This upright wall divides the sheet-steel base of a pipe threading machine into an oil tank and a motor room. Oil stands up to 100 mm deep on one side and none may pass. Heights are from the bench, widths from the centreline. The 2 mm mild steel trough that it closes has its inside floor at 23 mm and is 106.1 mm to each side there, with 2 mm inside corners and sides that lean out 4.3 degrees. A steel tray lies across the trough with its underside at 159.8 mm. Behind the wall the tray is open between two upright kerbs, 216 mm apart, and a sheet roof passes over at 177 mm; splashes must not get over. A strainer 36 mm across mounts on the tank side by an M12 tail, 80 mm off centre and 48 mm up, with a bonded seal 18 mm across and 1.5 mm thick between it and the wall. We need 1,500 a year.

Oil 100 mm deep presses with only about 0.9 kPa, so sealing decides this part, not strength. I use flat 2 mm S235, as thick as the trough and easy to weld to it, laser cut and welded in along the trough and the tray, then painted with the base.

The outline follows the trough: 106.1 mm to each side at the floor with 2 mm corners, and 116.4 mm under the tray. There it steps in to 107.9 mm, which leaves 0.1 mm to each kerb, and rises another 16.5 mm. Its top edge ends at 176.3 mm, less than 1 mm under the roof, so splashes meet a wall and not a gap.

The only hole is 12.5 mm, for the strainer's M12 tail. It lies below the oil's surface, and the bonded seal on the tank side closes the clearance round the tail. At that height the strainer hangs 7 mm above the floor, clear of the settled dirt.

The part in FreeCAD (millimetres):

```python
"""Partition."""

import math

import FreeCAD as App
import Part
from FreeCAD import Vector

SLOPE = 2.5
BED_Z = 153
SHEET = 2
BEND_R = 2
FLOOR_Z = 21
LEAN = 4.3
PARTITION_X = 156
TANK_HALF = 108
KERB_Y = 108
DECK_Z = 18
DECK_SHEET = 1.5
STRAINER_AT = (80, 48)


def tan(angle):
    return math.tan(math.radians(angle))


def mirrored(*half):
    return [*half, *[(-x, y) for x, y in reversed(half)]]


def bed_height(x):
    return BED_Z + x * tan(SLOPE)


top = bed_height(PARTITION_X)
bottom = FLOOR_Z + SHEET
foot = TANK_HALF - SHEET * tan(45 - LEAN / 2)

outline = [
    Vector(x, y, 0)
    for x, y in mirrored(
        (foot, bottom),
        (foot + (top - bottom) * tan(LEAN), top),
        (KERB_Y - 0.1, top),
        (KERB_Y - 0.1, top + DECK_Z - DECK_SHEET),
    )
]
plate = Part.Face(Part.makePolygon(outline + outline[:1])).extrude(Vector(0, 0, SHEET))

bottom_corners = [
    edge
    for edge in plate.Edges
    if edge.BoundBox.YMax < bottom + 0.01 and edge.BoundBox.XLength < 0.01
]
plate = plate.makeFillet(BEND_R, bottom_corners)

strainer_hole = Part.makeCylinder(12.5 / 2, SHEET, Vector(*STRAINER_AT, 0))
result = plate.cut(strainer_hole)

Part.show(result)
```
